A punching station has to be nudged into line with a plastic tape, in both directions, without ever turning. One small guide between station and deck must see to that.

- From the deck rise two 6 mm dowels, 5 mm high, 24 mm in front of and 24 mm behind the station's centre, on a line across the tape.
- The station's underside has a pocket over them, 74 mm along the tape, 70.04 mm across it and 6.5 mm deep, with 7 mm corner radii.
- Travel needed: at least 1 mm each way along the tape and 0.3 mm across.
- Turning must stay below 1.5 mrad, or 0.05 mm at the outermost punch.
- It carries no weight; the station rests on the deck. Setting forces are by hand.
- Moved only at set-up, lightly oiled. Yearly need: 60.

Two straight slides at right angles give the two shifts and block rotation, and one flat piece can hold both.

Across the tape it slides on the dowels, in two slots 6.02 mm wide and 9 mm long, which allow 1.5 mm each way. Along the tape the station slides on its front and rear edges: the key is 70 mm square in a pocket 74 mm long, so it has 2 mm each way.

Length keeps the angle small. The dowels give 0.02 / 48 = 0.4 mrad, and the edges, 54 mm straight between 8 mm corners, give 0.04 / 54 = 0.7 mrad. Together that is 1.2 mrad, or 0.04 mm at the outermost punch.

At 6 mm thick it covers the dowels and stays 0.5 mm clear of the pocket's roof. I choose C45, milled and oiled, because both slides bear on narrow edges.

CAD program (build123d, mm):

```python
"""Cross key. It slides across the tape on two of the deck's dowels, and the punch station along the tape on it: the station cannot yaw."""

from build123d import *

UP = (0, 0, 1)
ORIGIN = [(0, 0, 0)]
CUT = Mode.SUBTRACT
DOWEL_SLOT = 9
KEY, KEY_T, KEY_R, KEY_DOWELS = 70, 6, 8, [(0, -24, 0), (0, 24, 0)]  # under the punch station
DOWEL_D = 6


def slab(width, depth, z0, z1, r=0, at=ORIGIN, mode=Mode.ADD, plane=Plane.XY):
    """A rectangle with corners of radius r at each point, extruded from z0 to z1."""
    with BuildSketch(plane.offset(z0)) as outline:
        with Locations(*[p[:2] for p in at]):
            RectangleRounded(width, depth, r) if r else Rectangle(width, depth)
    extrude(outline.sketch, z1 - z0, dir=plane.z_dir, mode=mode)


def slotted(length, width, points, z0, z1, turn=0):
    with BuildSketch(Plane.XY.offset(z0)) as slots:
        with Locations(*[p[:2] for p in points]):
            SlotOverall(length, width, rotation=turn)
    extrude(slots.sketch, z1 - z0, dir=UP, mode=CUT)


with BuildPart() as p:
    slab(KEY, KEY, 0, KEY_T, KEY_R)
    slotted(DOWEL_SLOT, DOWEL_D + 0.02, KEY_DOWELS, 0, KEY_T, 90)

result = p.part
```
